Needed: 800 a year of the piece that separates the bearings' outer rings at the discharge end of a compressor's female rotor. It stands still in the casing and passes axial force from a thrust pair to the roller bearing in front of it.

- The bore is 54 mm deep: 61.985 mm across for 19.5 mm from the roller bearing's seat, then 64 mm.
- Three outer rings lie in it, each 17 mm wide nominally: first the roller bearing, then your part, then the thrust pair.
- The last ring must stand 0.02 mm proud of the casing's face, so that the end cover grips the stack. Depth and rings are measured on each machine.
- The rings' faces bear from 52.8 to 60.8 mm across. Inside that, the balls run and the inner rings turn at 4170 rpm, and oil must get through.
- Gas thrust: at most 11.5 bar on 6430 mm², or 7.4 kN, besides the cover's grip.

Without a firm grip the thrust pair's outer rings could shift, and the rotor with them. The grip depends on 0.02 mm in a stack of 54, so the spacer is the piece that is fitted: a plain ring, turned from C45 tube and then ground on both faces to the measured thickness. Nominally that is 54.02 − 3 × 17 = 3.02 mm.

The outside is 61.8 mm. It drops into the bore with 0.185 mm of play and can be taken out again for grinding.

The inside is 53 mm, so the ring lies under the outer rings' faces only. Balls and inner rings run free, and oil passes through the middle.

The gas thrust gives 7400 / 697 = 11 MPa on the contact faces. The cover's grip gives more. If cover and casing did not give at all, the stack would be squeezed by the whole 0.02 mm: 210 000 × 0.02 / 54 = 78 MPa in outer rings of about 830 mm², or 78 × 830 / 697 = 93 MPa on the contact faces. Together that is about 104 MPa. C45 yields at over 300 MPa, so the ring needs no hardening.

The part in OpenSCAD (millimetres):

```openscad
// Bearing spacer.

$fn = 180;

FEMALE_BEARING = [25, 62];
SHIM = 3;
COVER_NIP = 0.02;

eps = 0.01;

module ring(outside, inside, length) {
    difference() {
        cylinder(d = outside, h = length);
        translate([0, 0, -eps])
            cylinder(d = inside, h = length + 2 * eps);
    }
}

bearing = FEMALE_BEARING;

ring(bearing[1] - 0.2, bearing[1] - 9, SHIM + COVER_NIP);
```
